- One of two side plates that hold a small camera in an aircraft's nose and let it tilt.
- Datum: the camera's tilt axis, mm. The camera is 19 wide and weighs 9 g. Each side has M2 threads on the axis and 6 below it.
- Tilt: level to at least 35° up, set by hand and held by friction.
- The floor plate, 3 thick, has its upper face 18 below the axis. The roof plate, 2.5 thick, has its underside 17 above. Posts hold them 35.0 apart.
- Both plates may be slotted. The floor is solid from 16 ahead of the axis to 17 behind, the roof from 3 to 29 behind.
- A 10 g bump puts about 1 N on the camera.
- Dry air and vibration. 6,000 a year.

With loads this small, 2.5 mm phenolic laminate is enough, routed flat so that one part fits both sides.

The cheek needs no screws of its own. A 14 mm tab enters the floor and a 10 mm tab the roof, set further back because the roof starts behind the axis. The shoulders are 35.1 mm apart against posts of 35.0, so the roof plate nips the cheek and takes out rattle. The cutter can't leave a sharp inside corner, so each tab has a round relief at its root and the shoulders sit flat.

The camera turns on a 2.2 mm hole. Its second screw runs in an arc slot of 6 mm radius, whose ends stop it at 0 and 40°. Two screws a side clamp better than a pivot alone.

The front edge is upright to about 26 mm above the floor, then steps back toward the roof. A window lightens the rear.

The part in FreeCAD (millimetres):

```python
"""Cheek, drawn flat: x runs aft and y up from the floor plate's upper face. The camera's tilt axis is at (-101, 18), not at the origin."""

import math
import FreeCAD as App
import Part
from FreeCAD import Vector

BOTTOM_T = 3
PLATE_T = 2.5
POST_LONG = 35
WINDOW_R = 1.6
CAMERA_Y = -101
CAMERA_RISE = 18
TILT_RANGE = 40
TILT_ARM = 6  # from the pivot to the screw in the arc slot
M2_HOLE = 2.2
LOW_TAB = (-109, -95)
HIGH_TAB = (-90, -80)
TAB_RELIEF = 2.4
CHEEK_NIP = 0.1  # its shoulders stand so much taller than the posts, and the top plate clamps them
CHEEK_H = POST_LONG + CHEEK_NIP
CHEEK_BROW = [(-95, CHEEK_H, 0.5), (-103, 27, 6), (-116, 26, 3), (-116, 0, 1)]
CHEEK_BACK = -75
CHEEK_WINDOW = [(-90, 5), (-80, 5), (-80, 29), (-90, 29)]


def rounded(corners):
    """A face from corners (x, y, radius)."""
    points = [Vector(x, y, 0) for x, y, _ in corners]
    arcs = []
    for i, (x, y, radius) in enumerate(corners):
        corner = points[i]
        before = (points[i - 1] - corner).normalize()
        after = (points[(i + 1) % len(points)] - corner).normalize()
        half = before.getAngle(after) / 2
        reach = radius / math.tan(half)
        middle = (before + after).normalize() * (radius / math.sin(half) - radius)
        arcs.append((corner + before * reach, corner + middle, corner + after * reach))
    edges = []
    for i, arc in enumerate(arcs):
        edges.append(Part.LineSegment(arcs[i - 1][2], arc[0]).toShape())
        edges.append(Part.Arc(*arc).toShape())
    return Part.Face(Part.Wire(edges))


def tab(start, end, level, depth):
    """A tab with a round relief at each root, so that the cutter leaves nothing under its shoulders."""
    way, back = math.copysign(TAB_RELIEF, end - start), level - math.copysign(WINDOW_R, depth)
    side = [(-way, level, 0.3), (-way, back, 1.1), (0, back, 1.1), (0, level + depth, 0.5)]
    return [(start + x, y, r) for x, y, r in side] + [(end - x, y, r) for x, y, r in reversed(side)]


camera = Vector(CAMERA_Y, CAMERA_RISE, 0)


def swing(angle, out, along=0):
    """A point by the screw's place at an angle of tilt, moved outwards and along the arc."""
    return camera + App.Rotation(Vector(0, 0, 1), angle).multVec(Vector(TILT_ARM + out, along, 0))


up = Vector(0, 0, PLATE_T)
outline = rounded([*tab(*LOW_TAB, 0, CHEEK_NIP - BOTTOM_T), (CHEEK_BACK, 0, 1), (CHEEK_BACK, CHEEK_H, 0.5), *tab(*HIGH_TAB[::-1], CHEEK_H, PLATE_T - CHEEK_NIP), *CHEEK_BROW])
window = rounded([(x, y, 3) for x, y in CHEEK_WINDOW])
pivot = Part.makeCylinder(M2_HOLE / 2, PLATE_T, camera)

r = M2_HOLE / 2
first, mid, last = -90 - TILT_RANGE, -90 - TILT_RANGE / 2, -90
slot = Part.Face(Part.Wire([
    Part.Arc(swing(first, r), swing(mid, r), swing(last, r)).toShape(),
    Part.Arc(swing(last, r), swing(last, 0, r), swing(last, -r)).toShape(),
    Part.Arc(swing(last, -r), swing(mid, -r), swing(first, -r)).toShape(),
    Part.Arc(swing(first, -r), swing(first, 0, -r), swing(first, r)).toShape(),
]))

cheek = outline.extrude(up)
for hole in (window.extrude(up), pivot, slot.extrude(up)):
    cheek = cheek.cut(hole)

result = cheek
Part.show(result)
```
